The last reducer of a robot arm needs a housing that holds it to the wrist block. Distances count from the block's front face, toward the tool.

The block is 43 mm square, with M3 threads on a 34.6 mm square. The reducer's collar, 40 mm across, stands 3 mm out of that face and has no screws of its own, so this part must hold it down firmly. Ahead of the collar the reducer's body is 36 mm across and ends at 44 mm. A tool flange, 44 mm across, turns in front from 46 mm on. Users need a mark to set the tool's zero position by.

The wrist can load the part with 28 N m in bending. The wrist works close to the workpiece, so keep it slim. Volume is 30 a year.

Everything inside is round, so the barrel is turned, and its flange is then milled to the block's 43 mm square.

Clamping the collar is the main job. The recess for it is cut so that the flange stands 0.1 mm off the block when the barrel bears on the collar. Four M3 screws therefore press on the reducer and not on the block.

The tube is 41 mm outside and 36 mm inside. With a 2.5 mm wall, 28 N m gives only 28,000 × 20.5 / 56,300 = 10 MPa. At 41 mm the screw heads still fit between tube and flange corner. A radial M3 set screw also bears on the reducer's body. Its thread is only as long as the wall, about five turns, and 7075-T6 holds it better than a softer alloy.

The tube ends at 45.5 mm, which covers the reducer and leaves 0.5 mm to the turning flange. A shallow groove at that end is the zero mark.

The model, in OpenSCAD:

```openscad
// Wrist barrel. z runs toward the tool, and the block's front face lies at z = 58.

$fn = 192;
eps = 0.01;

wrist_length = 115;
clearance_3 = 3.4;
lead_in = 0.5;

size_11_barrel = 36;
size_11_flange = 40;
line_w = 2;  // zero marks that lie along a face
line_depth = 0.5;
block_half = 21.5;
block_front = 58;
j6_line = 96;
barrel_d = 41;
barrel_flange_t = 6;
barrel_end = 103.5;
barrel_set_x = 85;
barrel_bolts = [for (x = [-17.3, 17.3], y = [-17.3, 17.3]) [x, y]];
barrel_gap = 0.1;  // the flange stands off the block, so that its screws clamp the reducer's collar
j6_seat = block_front + 3;
edge = 0.3;


// A face that looks toward +x. Its axes are the piece's y and z.
module front(x) {
    translate([x, 0, 0]) rotate([90, 0, 90]) children();
}

module drilled(points, d, depth) {
    for (p = points)
        translate([p[0], p[1], -depth]) cylinder(d = d, h = depth + eps);
}

// A shallow groove between two points of a face.
module zero_line(start, end) {
    translate([0, 0, -line_depth])
        linear_extrude(line_depth + eps)
            hull() {
                translate(start) circle(d = line_w);
                translate(end) circle(d = line_w);
            }
}

module barrel_profile(flange_r) {
    start = block_front + barrel_gap;
    step = block_front + barrel_flange_t;
    outer = barrel_d / 2;
    bore = size_11_barrel / 2;
    seat = size_11_flange / 2;
    polygon([
        [seat, start + edge], [seat + edge, start],
        [flange_r, start], [flange_r, step], [outer, step],
        [outer, barrel_end - lead_in], [outer - lead_in, barrel_end],
        [bore + edge, barrel_end], [bore, barrel_end - edge],
        [bore, j6_seat + edge], [bore + edge, j6_seat],
        [seat, j6_seat]
    ]);
}

module barrel() {
    difference() {
        intersection() {
            rotate_extrude() barrel_profile(1.5 * block_half);
            linear_extrude(wrist_length)
                offset(r = 1) square(2 * block_half - 2, center = true);
        }
        translate([0, 0, block_front + barrel_flange_t])
            drilled(barrel_bolts, clearance_3, barrel_flange_t);
        front(barrel_d / 2) drilled([[0, barrel_set_x]], 3, barrel_d / 2);
        front(barrel_d / 2) zero_line([0, j6_line], [0, barrel_end]);
    }
}

barrel();
```
